This is the main shell of an indoor fused switch box on a busway. Datum: centre of the back's outer face, y toward the line end, z into the box; mm. End walls 440 wide close it at y = ±239, with M5 screws at x = ±211, z = 45 and 162; a cover closes the rim at z = 208.5.

Four live bars cross the back at y = 191, x = ±31 and ±93, in a shroud 215 x 42 on M5 studs at (±62, 191 ± 34). M5 screws hold a chassis at (±204, −55 and 205). M6 earth bolts sit at (±158, 221) and (175, −116 and −136). A 3 mm lever swings through at x = −74, y = 120 to 148. M5 cover-stay screws enter both sides at y = 24, z = 186.5. 2 inch conduit enters the right side through a 63 hole at y = −180, z = 90. A hood covers air vents on the left, around y = −76. Two rails, 410 long and 50 high, are spot-welded to the back's outer face at x = ±120.5 to ±146.5 and straddle the busway. The shell carries 27 kg and sheds 70 W; 1,200 a year.

The shell needs many accurate holes but little strength, so it is 1.5 mm DC01 sheet, laser cut, bent and powder coated after welding. A press tool would not pay at 1,200 a year. The powder would insulate the shell from the busway's earth, which reaches it through spring fingers bolted to the outer face at (±158, 221). So a disc of 30 mm round each of these two holes is masked on the outer face before coating, and the bare steel is greased as its finger is bolted on, to keep it from rusting.

Back and sides form one channel. Flanges 20 mm wide turn inward at both ends; they stiffen the open edges and hold clinch nuts for the end-wall screws, as 1.5 mm sheet is too thin to tap. Side and back flanges stop short of each other, which leaves the corners free for bending.

All four bars share one window, 230 x 53 mm. Separate holes would close steel round single phases, and their alternating fields would heat it. The window also leaves at least 5.5 mm round the shroud. Its long edges run 7.5 mm from the centres of the shroud's M5 clinch studs, which need about 7.2 mm, or the edge bulges as they are pressed in. A window 56 mm wide would leave them only 6 mm.

Three slots of 110 x 5 mm vent the left side under the hood. The conduit knockout is cut as three arcs, so small webs hold the disc until it is needed.

The part in CadQuery (millimetres):

```python
"""Body."""

from math import cos, radians, sin
import cadquery as cq

SHEET = 1.5
M5 = 5
SCREW_CLEAR = 5.8
CLINCH = 6.4
M6_CLEAR = 6.6
WIDTH, LENGTH, DEPTH = 440, 478, 210
BACK = 50  # height of the back on its rails
TOP = BACK + DEPTH
RIM = TOP - SHEET
SIDE, END = WIDTH / 2, LENGTH / 2
FLANGE = 20
CONDUIT, KNOCKOUT = 63, (-180, 90)  # for 2 inch conduit, in the right side
WALL_SCREWS = [(x, TOP - down) for x in (-211, 211) for down in (48, 165)]
HOOD_Y = -76
HOOD_TOP = TOP - 25
STAY_PIN_Y = 24
# Before coating, mask 30 round the holes at (±GROUND_X, GROUND_Y) on the outer face
GROUND_X, GROUND_Y, GROUND_LUG = 158, 221, (175, -100)
PITCH = 62
PAN_SCREWS = [(x, y) for x in (-204, 204) for y in (-55, 205)]
AXIS_Y = 120
STAB_Y = AXIS_Y + 71
WINDOW = (230, 53)  # its long edges stay 7.5 from the clinch studs' centres
STAB_STUDS = [(x, y) for x in (-PITCH, PITCH) for y in (-34, 34)]
LUG_SCREW = -36
LUG_BOLTS = (-16, LUG_SCREW)
BRACKET_H, PROBE_X, PROBE_Y = 22, -74, AXIS_Y + 3
STAY_Z = RIM - BRACKET_H


def channel(width, length, height):
    """A sheet along Y with both sides bent up; inside radius SHEET."""
    low = (True, True, False)
    inside = (
        cq.Workplane("XY", origin=(0, 0, SHEET))
        .box(width - 2 * SHEET, length, height, centered=low)
        .edges("|Y and <Z")
        .fillet(SHEET)
    )
    return (
        cq.Workplane("XY")
        .box(width, length, height, centered=low)
        .edges("|Y and <Z")
        .fillet(2 * SHEET)
        .cut(inside)
    )


def curved_slot(plane, r, start, sweep, width):
    def at(radius, angle):
        return radius * cos(radians(angle)), radius * sin(radians(angle))

    inner, outer = r - width / 2, r + width / 2
    middle, end = start + sweep / 2, start + sweep
    return (
        plane.moveTo(*at(outer, start))
        .threePointArc(at(outer, middle), at(outer, end))
        .tangentArcPoint(at(inner, end), relative=False)
        .threePointArc(at(inner, middle), at(inner, start))
        .tangentArcPoint(at(outer, start), relative=False)
        .close()
    )


high, flat = RIM - BACK, END - 2 * SHEET

# sides, with their flanges bent round the corners
sides = (
    cq.Workplane("XY", origin=(0, 0, 5))
    .box(WIDTH, LENGTH, high - 5, centered=(True, True, False))
    .edges("|Z")
    .fillet(2 * SHEET)
    .faces("<Z or >Z")
    .shell(-SHEET)
    .cut(cq.Workplane("XY").box(2 * (SIDE - FLANGE), LENGTH, 2 * TOP))
)
# back, with its end flanges
ends = channel(LENGTH, 2 * (SIDE - FLANGE - 1), FLANGE).rotate((0, 0, 0), (0, 0, 1), 90)
body = channel(WIDTH, 2 * flat, high).union(sides).union(ends)

# openings in the back
window = cq.Workplane("XY", origin=(0, STAB_Y, 0)).box(*WINDOW, 4 * SHEET).edges("|Z").fillet(4)
probe_slot = cq.Workplane("XY", origin=(PROBE_X, PROBE_Y + 8, 0)).box(6, 38, 4 * SHEET).edges("|Z").fillet(1)
studs = cq.Workplane("XY", origin=(0, STAB_Y, 0)).pushPoints(STAB_STUDS).circle(M5 / 2).extrude(SHEET)
pan_screws = cq.Workplane("XY").pushPoints(PAN_SCREWS).circle(SCREW_CLEAR / 2).extrude(SHEET)
grounds = (
    cq.Workplane("XY")
    .pushPoints([(-GROUND_X, GROUND_Y), (GROUND_X, GROUND_Y)])
    .pushPoints(
        [(-GROUND_X, GROUND_Y), (GROUND_X, GROUND_Y)]
        + [(GROUND_LUG[0], GROUND_LUG[1] + y) for y in LUG_BOLTS]
    )
    .circle(M6_CLEAR / 2)
    .extrude(SHEET)
)
body = body.cut(window).cut(probe_slot).cut(studs).cut(pan_screws).cut(grounds)

# holes through the flanges and the sides
wall_screws = (
    cq.Workplane("XZ", origin=(0, 0, -BACK))
    .pushPoints(WALL_SCREWS)
    .circle(CLINCH / 2)
    .extrude(END, both=True)
)
stay_pin = (
    cq.Workplane("YZ", origin=(0, STAY_PIN_Y, STAY_Z - BACK))
    .circle(SCREW_CLEAR / 2)
    .extrude(END, both=True)
)
body = body.cut(wall_screws).cut(stay_pin)

vents = (
    cq.Workplane("YZ", origin=(-SIDE, HOOD_Y, HOOD_TOP - BACK - 30))
    .rarray(1, 14, 1, 3)
    .slot2D(110, 5)  # vents under the hood
    .extrude(SHEET)
)
body = body.cut(vents)

for turn in (0, 120, 240):
    plane = cq.Workplane("YZ", origin=(SIDE - SHEET, *KNOCKOUT))
    body = body.cut(curved_slot(plane, (CONDUIT - SHEET) / 2, turn + 4, 112, SHEET).extrude(SHEET))

result = body
```
